Something must keep an idling pulley from sliding off its axle on a small tracked robot, and still let a learner take the pulley off with a hex key. The axle is a plain round shank of 3.98 mm diameter that projects 10.9 mm beyond the pulley's outer ball bearing. That bearing's inner ring stands still and is 5.4 mm across. Its outer ring turns with the pulley and has a 9.2 mm flange, whose face is set back 0.2 mm inside a diameter of 7.2 mm. When the robot is pushed sideways, the pulley presses outwards with about 10 N. The play is set at assembly. 40,000 a year, for dry rooms.

The collar may touch only the ring that stands still. It therefore has a nose 6 mm in diameter and 0.5 mm long, which rests on the inner ring and stays inside the 7.2 mm recess of the turning one. The 10 mm body stands 0.5 mm clear of the flange.

A radial M3 set screw clamps it anywhere along the plain shank, so the play can be set without a groove or a flat. The wall between the 4 mm bore and the outside is 3 mm, which gives the thread about six turns and buries a 3 mm long screw. The screw sits in the middle of the 6.5 mm body.

It is turned from stainless steel 303 bar, which cuts freely and needs no coating, then cross-drilled and tapped. Chamfers of 0.3 mm take the sharp edges off the body for the learner's fingers.

The model, in CadQuery:

```python
"""Collar."""

import cadquery as cq

M3 = 3
SHAFT_BORE = 4
EDGE = 0.3
COLLAR_D, COLLAR_L, COLLAR_NOSE, NOSE_D = 10, 7, 0.5, 6
COLLAR_SCREW_Z = (COLLAR_L + COLLAR_NOSE) / 2

screw_hole = (
    cq.Workplane("XZ", origin=(0, 0, COLLAR_SCREW_Z))
    .circle(M3 / 2)
    .extrude(-COLLAR_D)
)

result = (
    cq.Workplane("XY", origin=(0, 0, COLLAR_NOSE))
    .circle(COLLAR_D / 2)
    .extrude(COLLAR_L - COLLAR_NOSE)
    .edges("%CIRCLE")
    .chamfer(EDGE)
    .faces("<Z")
    .workplane()
    .circle(NOSE_D / 2)
    .extrude(COLLAR_NOSE)  # bears on the inner race only
    .faces("<Z")
    .workplane()
    .hole(SHAFT_BORE)
    .cut(screw_hole)
)
```
